- Job: join three bristle tufts to the hub of a robot vacuum's side brush, which sweeps dirt from skirting boards.
- Datum: the brush's upright axis and the floor.
- Hub: rigid ABS, 22 across, flange from 3.6 to 7.4 above the floor. Its edge has six notches, 4 wide and 2.5 deep, 60° apart.
- Tufts: nylon, 39 long in all, with a flat root of 2.2 × 2.0 over the last 8. Tips must sweep a radius of 66, 120° apart.
- Robot's underside: 9 above the floor.
- Robot's edge passes 32 from the axis; anything beyond it will strike furniture and must neither mark it nor break.
- 250 rpm; 0.12 N m when jammed.
- Wet grit, hair, cable snags.
- 200,000 a year.

Tufts of this length have their free part starting 35 from the axis, so the arms reach 3 past the robot's edge. They will hit chair legs, which rules out a hard plastic. I use TPE, moulded in one shot round the hub and the three tuft roots. That makes the joints without glue or clips.

Each arm tapers from 5.6 to 4.4 wide and encloses its root over the full 8. It is 3.8 thick, level with the hub's flange, which leaves 3.6 to the floor and 1.6 to the robot's underside.

The arms grow from a ring of 29 round the hub. The rubber also fills the hub's six notches, so torque passes by shape and not by adhesion alone. In a jam the keys, whose middle lies 9.75 from the axis, carry 0.12 / 0.00975 = 12 N over 6 × 2.5 × 3.8 mm², or 0.2 MPa. Against a snag that pulls downward the notches do nothing, as they run straight through: there the bond alone holds the ring, so the TPE must be a grade made to bond to ABS. Such a grade can't be counted on to grip nylon, and the tufts' roots are straight, so as drawn a snag can pull a tuft out of its arm. The inner end of each root must be melted into a head 3.2 wide, which ties the filaments together and leaves 0.8 of rubber on either side.

The mould parts at mid-height, where the tufts lie, and the walls have 2° of draft each way.

The part in FreeCAD (millimetres):

```python
"""Side brush arms. Three rubber arms on a ring, moulded round the hub and the tufts' roots; x runs along the first."""

import math
import FreeCAD as App
import Part
from FreeCAD import Vector

TUFT_TIP = (160.7, 137.5)
TUFT_ANGLE = 50
TUFT_L = 31
DRAFT = 0.75
SIDE_BRUSH = (116.5, 88.2)
SIDE_HUB_Z = 3.6


def polar(at, r, angle):
    return at[0] + r * math.cos(math.radians(angle)), at[1] + r * math.sin(math.radians(angle))


def heading(a, b):
    return math.degrees(math.atan2(b[1] - a[1], b[0] - a[0]))


def swung(point, about, angle):
    return polar(about, math.dist(point, about), heading(about, point) + angle)


ORIGIN = (0, 0)
TUFT_END = swung((TUFT_TIP[0] - SIDE_BRUSH[0], TUFT_TIP[1] - SIDE_BRUSH[1]), ORIGIN, -TUFT_ANGLE)  # along and across its arm
UP = Vector(0, 0, 1)


def turned(shape, angle):
    return shape.rotated(Vector(0, 0, 0), UP, angle)


def rounded(length, width, r, inset, z):
    """A rounded rectangle about the upright axis, drawn in by inset."""
    x, y = length / 2 - r, width / 2 - r
    r -= inset
    return Part.Wire([
        Part.makeLine(Vector(x + r, -y, z), Vector(x + r, y, z)),
        Part.makeCircle(r, Vector(x, y, z), UP, 0, 90),
        Part.makeLine(Vector(x, y + r, z), Vector(-x, y + r, z)),
        Part.makeCircle(r, Vector(-x, y, z), UP, 90, 180),
        Part.makeLine(Vector(-x - r, y, z), Vector(-x - r, -y, z)),
        Part.makeCircle(r, Vector(-x, -y, z), UP, 180, 270),
        Part.makeLine(Vector(-x, -y - r, z), Vector(x, -y - r, z)),
        Part.makeCircle(r, Vector(x, -y, z), UP, 270, 360),
    ])


SIDE_ARM_T = 3.8
SIDE_HUB_R, SIDE_RING_R, SIDE_ARMS, TUFT_ROOT = 11, 14.5, (0, 120, 240), (8, 2.2, 2)  # a tuft's root: length, width, height
SIDE_ARM_Z = SIDE_HUB_Z + SIDE_ARM_T / 2


def hub_notches():
    """They key the rubber to the hub."""
    depth = 4
    inset = depth * math.tan(math.radians(DRAFT))
    notch = Part.makeLoft([
        rounded(5, 4, 1, 0, SIDE_HUB_Z),
        rounded(5, 4, 1, inset, SIDE_HUB_Z + depth),
    ], True, True).translated(Vector(SIDE_HUB_R, 0, 0))
    return [turned(notch, a) for a in range(0, 360, 60)]


def tuft_root(turn, beyond=0):
    """The straight end of a tuft, which lies in its arm."""
    (length, width, height), (end, off) = TUFT_ROOT, TUFT_END
    corner = Vector(end - TUFT_L - length, off - width / 2, SIDE_ARM_Z - height / 2)
    box = Part.makeBox(length + beyond, width, height, corner)
    along = [e for e in box.Edges if abs(e.Length - length - beyond) < 1e-6]
    return turned(box.makeFillet(0.4, along), turn)


root, off = TUFT_END[0] - TUFT_L, TUFT_END[1]
lean = SIDE_ARM_T / 2 * math.tan(math.radians(2))


def arm_section(inset, z):
    slope = (2.8 - 2.2) / (root - SIDE_HUB_R)
    narrower = inset * math.hypot(1, slope)
    tip = root - inset
    inner = 2.8 - narrower
    outer = 2.2 + slope * inset - narrower
    return Part.makePolygon([
        Vector(SIDE_HUB_R, off - inner, z),
        Vector(tip, off - outer, z),
        Vector(tip, off + outer, z),
        Vector(SIDE_HUB_R, off + inner, z),
        Vector(SIDE_HUB_R, off - inner, z),
    ])


# ring and arms, widest at mid height
lower = Part.makeCone(SIDE_RING_R - lean, SIDE_RING_R, SIDE_ARM_T / 2, Vector(0, 0, SIDE_HUB_Z))
upper = Part.makeCone(SIDE_RING_R, SIDE_RING_R - lean, SIDE_ARM_T / 2, Vector(0, 0, SIDE_ARM_Z))
parts = [upper]
for face in (SIDE_HUB_Z, SIDE_HUB_Z + SIDE_ARM_T):
    arm = Part.makeLoft([arm_section(0, SIDE_ARM_Z), arm_section(lean, face)], True, True)
    parts += [turned(arm, turn) for turn in SIDE_ARMS]
arms = lower.multiFuse(parts).removeSplitter()

# room for the hub and the tufts
hub = Part.makeCone(SIDE_HUB_R - 0.05, SIDE_HUB_R, SIDE_ARM_T, Vector(0, 0, SIDE_HUB_Z))
for notch in hub_notches():
    hub = hub.cut(notch)
arms = arms.cut(hub)
for turn in SIDE_ARMS:
    arms = arms.cut(tuft_root(turn, 1))

result = arms.removeSplitter()
Part.show(result)
```
